The left beam of a crop-spraying quadcopter's frame (400 a year) joins the front and rear corner blocks and carries half the tank and battery, in pesticide mist and wash water; at peak thrust it bends with up to 230 N m in the vertical plane. With x measured from its middle toward the tail, the blocks' tenons, 22 mm wide and 51.2 high, fill its ends from 188 to 222 mm and have outward-facing M5 threads at mid height, at 195 and 214. On top sit load cells with M4 screws at x = -63, -52, -18 and -7 and a battery rail with M4 screws at 164 and 212; on the outer side, 14 mm above mid height, come M3 screws for an antenna at -148 and -122, its lead at -135 and a cable clip's M3 screw at 130, while the load cells' leads enter from above at -35 and leave below at -164.

The beam has to be stiff, hollow for tenons and leads, and able to hold screws where no nut can be reached. An extruded box in 6061-T6 does all three: 26 by 60 mm, sawn to 444, drilled and tapped in a jig and anodised.

The top and bottom walls are 4.2 mm thick. That puts metal where bending needs it and gives an M4 screw six turns of thread. The side walls are 1.8 mm, which suits M3 rivet nuts. Inside, 22.4 by 51.6 mm leaves 0.2 mm a side round the tenons for epoxy, and 5.5 mm holes let the M5 screws through.

The weakest section is at the 14 mm lead hole in the bottom wall, where the modulus falls to about 4,500 mm³. Even the full 230 N m would give only 51 MPa there, against a yield of 240. The outer wall also has a 5 mm vent at x = 22.

CAD program (build123d, mm):

```python
"""Side beam left."""

from build123d import *

ARM_Z = 518
CLEAR = {3: 3.4, 4: 4.5, 5: 5.5, 6: 6.6, 8: 8.4}  # clearance holes
BEAM_W, BEAM_H = 26, 60
BEAM_WEB = 1.8
BEAM_FLANGE = 4.2
RIVET_HOLE = 5
SIDE_END = 222
SIDE_SCREWS = (195, 214)
CLIP_X, RADIO_X, RADIO_SCREW, SIDE_FITTING_Z = 130, -135, 13, 532
RIVET_X = (RADIO_X - RADIO_SCREW, RADIO_X + RADIO_SCREW, CLIP_X)
LEAD_EXIT_X, LEAD_HOLE = -164, 9  # thin leads run inside the side beams
BEAM_VENT_X = 22
CELL_RECESS = (-102, 32)
CELL_MIDDLE = sum(CELL_RECESS) / 2
CELL_SPAN = 102
CELL_SCREWS = (23, 34)
GROMMET_HOLE = 14
PACK_X = 188
RAIL_SCREWS = (PACK_X - 24, PACK_X + 24)
DOWN = (Align.CENTER, Align.CENTER, Align.MAX)


def at(point, way=(0, 0, 1)):
    """A place whose z points along way."""
    return Plane(point, z_dir=way).location


def lifted(points, z, way=1):
    return [at((x, y, z), (0, 0, way)) for x, y in points]


def drill(places, d, depth):
    with Locations(*places):
        Cylinder(d / 2, depth, align=DOWN, mode=Mode.SUBTRACT)


def beam_section():
    with BuildSketch() as section:
        RectangleRounded(BEAM_W, BEAM_H, 2)
        RectangleRounded(BEAM_W - 2 * BEAM_WEB, BEAM_H - 2 * BEAM_FLANGE, 0.4, mode=Mode.SUBTRACT)
    return section.sketch


def side_beam_holes():
    """The plain holes by their size, and the M4 threads."""
    web = lambda xs, z: [at((x, BEAM_W / 2, z - ARM_Z), (0, 1, 0)) for x in xs]
    plain = {CLEAR[5]: web([s * x for x in SIDE_SCREWS for s in (-1, 1)], ARM_Z), RIVET_HOLE: web(RIVET_X, SIDE_FITTING_Z) + web([BEAM_VENT_X], ARM_Z),
             LEAD_HOLE: web([RADIO_X], SIDE_FITTING_Z) + lifted([(CELL_MIDDLE, 0)], BEAM_H / 2),
             GROMMET_HOLE: lifted([(LEAD_EXIT_X, 0)], -BEAM_H / 2, -1)}
    return plain, lifted([(CELL_MIDDLE + i * (CELL_SPAN / 2 - x), 0) for x in CELL_SCREWS for i in (-1, 1)] + [(x, 0) for x in RAIL_SCREWS], BEAM_H / 2)


def make_side_beam_right():
    with BuildPart() as beam:
        with BuildSketch(Plane.YZ):
            add(beam_section())
        extrude(amount=SIDE_END, both=True)
        plain, threads = side_beam_holes()
        for d, places in {**plain, 4: threads}.items():
            drill(places, d, BEAM_FLANGE + 1)
    return beam.part


with BuildPart() as beam:
    add(make_side_beam_right())
    mirror(about=Plane.XZ, mode=Mode.REPLACE)

result = beam.part
```
